Our gym machine's frame is bolted together through hollow steel tubes. At each of six joints, two M12 bolts pass through a tube 100 mm deep, and I need one part under both heads that ties them together and spreads their pull.

The bolts are 165 mm apart, on the middle line of a tube face 50 mm wide with 6 mm corner radii. An 18 mm steel tube is welded in round each bolt and dressed flush with that face. The washers are 24 mm across. In the worst joint, a loaded crossmember pulls each bolt with 3.5 kN.

Four of the six stay on their tubes for good; the other two must come off when the frame is taken apart. The machine stands indoors and is wiped with disinfectant. We need 1,800 a year.

Two bolts in line on a narrow face ask for a plain strip. I make it 200 × 45 × 6 mm in S235, laser-cut and powder-coated. S235 welds readily, so the same strip can be welded to a tube or left loose.

The 45 mm width stays 2.5 mm inside each edge of the 50 mm face, so nothing sticks out and a weld can run in the groove over the tube's rounded corner. The two 13 mm holes are 165 mm apart. Each centre is 17.5 mm from the strip's end, so the 24 mm washer sits wholly on it with 5.5 mm to spare.

Under a washer, 3.5 kN on about 320 mm² is 11 MPa. Tightening the bolt presses harder than that: a preload of 25 kN makes 78 MPa. Underneath, the strip bears mainly on the end of the welded-in tube, 18 mm across with a 13 mm bore. On those 122 mm² the same preload makes 205 MPa, not far below the 235 MPa at which this steel yields, so the bolts should be tightened to no more than 25 kN. The corners are rounded to 5 mm, because hands pass here. The strip is symmetrical, so it can't be fitted the wrong way round.

The part in FreeCAD (millimetres):

```python
"""Backing plate."""

import FreeCAD as App
import Part
from FreeCAD import Vector

PLATE_T = 6
BOLT_PITCH = 165
BOLT_HOLE = 13
BACKING = (200, 45)

length, width = BACKING
plate = Part.makeBox(length, width, PLATE_T, Vector(-length / 2, -width / 2, 0))
corners = [e for e in plate.Edges if abs(e.tangentAt(e.FirstParameter).z) > 0.99]
plate = plate.makeFillet(5, corners)

holes = [
    Part.makeCylinder(BOLT_HOLE / 2, PLATE_T + 2, Vector(x, 0, -1))
    for x in (-BOLT_PITCH / 2, BOLT_PITCH / 2)
]
plate = plate.cut(holes)

result = plate
Part.show(result)
```
